A silver ribbon, 1 by 0.05 mm, has to be carried in sand inside a fuse barrel of 14 mm bore, with 440 mm of it free between two metal end caps. From the middle of this part, the caps' rims lie at 59.5 mm and their inside floors at 64.1 mm; they are 9 mm outside and 8.24 mm inside, and are cemented on. The ribbon has weak places 3.2 mm long, one every 9.85 mm, which must be surrounded by sand, and the winding needs 2 mm of sand towards the bore. Turns must not shift or touch the bore during assembly. The part has to insulate beside an arc; 30,000 are made a year.

Sand has to reach both faces of the ribbon, so a star section serves better than a round rod. Steatite insulates when hot and can be extruded through a star die, then notched and stepped green, fired and ground.

A 9 mm winding at 8 mm pitch takes 29.5 mm of ribbon a turn, which puts 440 mm between the caps. Six ribs, each 1.4 mm wide, leave bays of about 3.5 mm along the ribbon. The weak places fall in the middle of every second bay.

The notches are 1.5 mm wide for the 1 mm ribbon. The ribs reach 10 mm, so the ribbon lies 0.45 mm below their tips and has 2.45 mm of sand towards the bore. Near the ends the ribs slope down to let the ribbon run onto the caps. The seats are 8.04 mm across, with 0.1 mm a side for cement, and the length is ground to 128 mm.

CAD program (CadQuery, mm):

```python
"""Core."""

from math import atan, cos, pi
import cadquery as cq

BOND = 0.1  # between each cap and its ceramic seat, a side
CORE_D, CORE_L, CORE_CHAMFER = 10, 128, 0.35
RIBS, RIB_W, RIB_ROOT_R, HUB_D = 6, 1.4, 0.5, 5.5
WINDING_D, NOTCH_W, RIB_RUN_OUT = 9, 1.5, 2.5
CORE_CAP_T = 0.38
CORE_SEAT_L = 4.7
CORE_SEAT_D = WINDING_D - 2 * (CORE_CAP_T + BOND)
RIBBON_T = 0.05
PITCH = 8
COIL_R = (WINDING_D + RIBBON_T) / 2
LEAD = atan(PITCH / (2 * pi * COIL_R))


def band(width, thickness):
    """One turn of the winding's track, half to each side of its middle."""
    radius = (WINDING_D + thickness) / 2
    coil = cq.Wire.makeHelix(PITCH, PITCH, radius)
    return (
        cq.Workplane("XZ", origin=(radius, 0, 0))
        .rect(thickness, width / cos(LEAD))
        .sweep(coil, isFrenet=True)
        .rotate((0, 0, 0), (0, 0, 1), -180)
        .translate((0, 0, -PITCH / 2))
    )


stock = 0

seat, end = CORE_SEAT_D / 2 + stock, CORE_L / 2 + stock
shoulder, low = end - CORE_SEAT_L, WINDING_D / 2 + RIBBON_T
turns = range(-(CORE_L // PITCH // 2), CORE_L // PITCH // 2 + 1)

# hub and ribs, with the rib roots rounded
base = cq.Workplane("XY", origin=(0, 0, -end))
core = base.circle(HUB_D / 2).extrude(2 * end)
for n in range(RIBS // 2):
    rib = (
        cq.Workplane("XY", origin=(0, 0, -end))
        .slot2D(CORE_D, RIB_W, 360 / RIBS * n)
        .extrude(2 * end)
    )
    core = core.union(rib)
core = (
    core.edges("|Z")
    .sort(lambda e: e.Center().Length)[: 2 * RIBS]
    .fillet(RIB_ROOT_R)
    .rotate((0, 0, 0), (0, 0, 1), 180 / RIBS)
)

# cap seats and rib run-outs
turning = (
    cq.Workplane("XZ")
    .polyline([
        (seat, shoulder), (low, shoulder), (CORE_D - low, shoulder - 2 * RIB_RUN_OUT), (CORE_D, end),
        (seat - CORE_CHAMFER, end), (seat, end - CORE_CHAMFER),
    ])
    .close()
    .revolve(360, (0, 0, 0), (0, 1, 0))
)
core = core.cut(turning).cut(turning.mirror("XY"))

# winding notches
notch = band(NOTCH_W, CORE_D - WINDING_D)
for n in turns:
    core = core.cut(notch.translate((0, 0, PITCH * n)))

result = core
```
